Closes the corner of a rover's box where a radio mast comes out, so that the lid beside it can be lifted with the mast standing. Positions are from the mast's axis.

- Mast: 34.9 mm across.
- Side wall: outer face 37 mm outboard, with a 19 mm flange to lie on. M3 threads in it, 26 mm outboard, at 28 mm forward and 46 mm back.
- Forward: a deck's edge at 35 mm; a ledge, level with the flange, reaches from there to 23 mm.
- Lid: its underside is 1 mm above the flange. Its cut-out begins 52 mm back and 27 mm inboard.
- One cable goes down 34 mm back and 9 mm outboard, in a grommet for a 9 mm hole.
- No load but dust and wind. One a year.

The lid leaves 1 mm of height, so this is a flat piece of 0.91 mm 5052 sheet, laser-cut with all its holes.

It measures 94.5 × 72 mm. To the rear and inboard it runs 8 mm under the lid, so the joint is a lap and not an open slit. Forward it stops 0.5 mm short of the deck and rests on the ledge; outboard it ends flush with the wall.

Two M3 screws hold it to the wall's flange. Their heads stay outside the lid's edge, so the lid comes off without disturbing the cover.

The mast's hole is 35.9 mm, 0.5 mm clear all round, so the mast can be lowered through it. That ring is unsealed, and fine dust can enter there. A 9 mm hole takes the cable's grommet.

CAD program (FreeCAD, mm):

```python
"""Mast cover."""

import FreeCAD as App
import Part
from FreeCAD import Vector

LID = 0.91
CLEARANCE = {2: 2.4, 2.5: 2.9, 3: 3.4, 4: 4.5, 5: 5.5, 6: 6.6, 8: 9.0}
box_w = 440
wall_y = box_w / 2
flange_screw_y = wall_y - 11
mast_cover_corner = (54, -148)
mast_cover_screw_x = (-34, 40)
deck_x1 = -41
mast_d = 34.925
radio_mast = (-6, -183)
grommet_d = 9
lid_grommet = (28, -192)

rear_lid_x0 = deck_x1 + 0.5


def through_hole(x, y, d):
    return Part.makeCylinder(d / 2, LID + 2, Vector(x, y, -1))


def mast_cover_blank():
    """X and Y are from the middle of the rover's box, not from the mast, whose axis is at (-6, -183); forward is -X, outboard is -Y, and z = 0 is the underside."""
    x, y = mast_cover_corner
    blank = Part.makeBox(x - rear_lid_x0, y + wall_y, LID, Vector(rear_lid_x0, -wall_y, 0))
    corners = [e for e in blank.Edges if e.BoundBox.ZLength > LID / 2]
    blank = blank.makeFillet(1, corners)
    return blank.cut([
        through_hole(*radio_mast, mast_d + 1),
        through_hole(*lid_grommet, grommet_d),
    ])


cover = mast_cover_blank()
cover = cover.cut([through_hole(x, -flange_screw_y, CLEARANCE[3]) for x in mast_cover_screw_x])

result = cover
Part.show(result)
```
